A hydraulic rod pulls on a moving pin at the back of a robot's link arm, and we need the eye between them. It must not unscrew: the arm swings all day, and a lost rod would drop the load on to the motor.

The pin carries a spherical bearing, 62 mm outside, with an outer ring 22 mm wide. Measured along the pin from the bearing's centre, the arm's casting comes as near as 35 mm on one side. On that side the pin thickens to 50 mm, 18 mm from the same centre. The rod's shoulder stands 67 mm from the pin's centre. Beyond it the rod has an M22 × 1.5 thread, whose tip reaches 25 mm farther in; it is tightened to 48 kN.

In service the pull reaches 35.5 kN and never becomes a push. Wood dust is everywhere. Plan for 400 a year.

Two things decide the eye: room beside the casting, and a thread that stays tight. It is 60 mm wide, so at least 5 mm remains at the casting's nearest point. It is milled from bright C45 bar, which is strong enough in the thread without heat treatment, and painted.

Round the bearing the radius is 41 mm, which leaves a 10 mm rim. Across the bore some 1310 mm² carry 35.5 kN at 27 MPa. The seat is bored from one side to a shoulder, so the ring cannot pass through, and a 56 mm way continues for the pin.

The flat end takes the rod's shoulder. Its M22 × 1.5 thread is 27.5 mm deep, so the rod's tip never bottoms and the preload stays on the shoulder. An M10 hole from the side, 15 mm behind that face, takes a set screw that locks the thread.

The model, in FreeCAD:

```python
"""Rod eye."""

import math
import FreeCAD as App
import Part
from FreeCAD import Vector

PITCH = {10: 1.5}
LEAD_IN = 0.8
SLIP = 0.04
OVERRUN = 0.2


def rod(start, way, d, z0, z1, d1=None):
    """A cylinder, or a cone that ends at d1, along `way`."""
    base = start + way * z0
    if d1 is None:
        return Part.makeCylinder(d / 2, z1 - z0, base, way)
    return Part.makeCone(d / 2, d1 / 2, z1 - z0, base, way)


def bored(start, way, d, depth):
    """A seat, H7, with its lead-in."""
    mouth = d + 2 * (LEAD_IN + OVERRUN)
    return [rod(start, way, d, -OVERRUN, depth),
            rod(start, way, mouth, -OVERRUN, LEAD_IN, d)]


def tapped(start, way, m, depth, pitch=0):
    """A tapped hole at its major diameter, with the pilot hole and its drill point."""
    pitch = pitch or PITCH[m]
    d = round(m - pitch + 0.01, 1)
    deep = depth + 2 * pitch
    point = d / 2 / math.tan(math.radians(140 / 2))
    return [rod(start, way, m, -OVERRUN, depth),
            rod(start, way, d, -OVERRUN, deep),
            rod(start, way, d, deep, deep + point, 0)]


PIVOT_SEAT = 50
LOCK_M = 10
# spherical plain bearing GE 40, ISO 12240-1
BEARING_OUTER = 62
BEARING_OUTER_WIDTH = 22
ROD_EYE_L = 67
ROD_EYE_R = 41
ROD_EYE_W = 60
ROD_M = 22
ROD_PITCH = 1.5
ROD_NOSE = 25


def eye_outline(r, length, width):
    y = width / 2
    corners = [Vector(0, y, -r), Vector(length, y, -r), Vector(length, y, r), Vector(0, y, r)]
    arc = Part.Arc(corners[3], Vector(-r, y, 0), corners[0]).toShape()
    lines = [Part.LineSegment(a, b).toShape() for a, b in zip(corners, corners[1:])]
    return Part.Wire([arc] + lines)


r = ROD_EYE_R
length = ROD_EYE_L
width = ROD_EYE_W

side = Vector(0, -width / 2, 0)
inward = Vector(0, 1, 0)

cuts = [
    # pin way
    rod(side, inward, PIVOT_SEAT + 6, -OVERRUN, width + 0.3),
    # bearing seat
    *bored(side, inward, BEARING_OUTER - SLIP, (width + BEARING_OUTER_WIDTH) / 2),
    # rod
    *tapped(Vector(length, 0, 0), Vector(-1, 0, 0), ROD_M, ROD_NOSE + 2.5, ROD_PITCH),
    # lock
    *tapped(Vector(length - 15, -width / 2, 0), inward, LOCK_M, (width - ROD_M) / 2 + 4),
]

piece = Part.Face(eye_outline(r, length, width)).extrude(Vector(0, -width, 0))
for tool in cuts:
    piece = piece.cut(tool)

result = piece.removeSplitter()
Part.show(result)
```
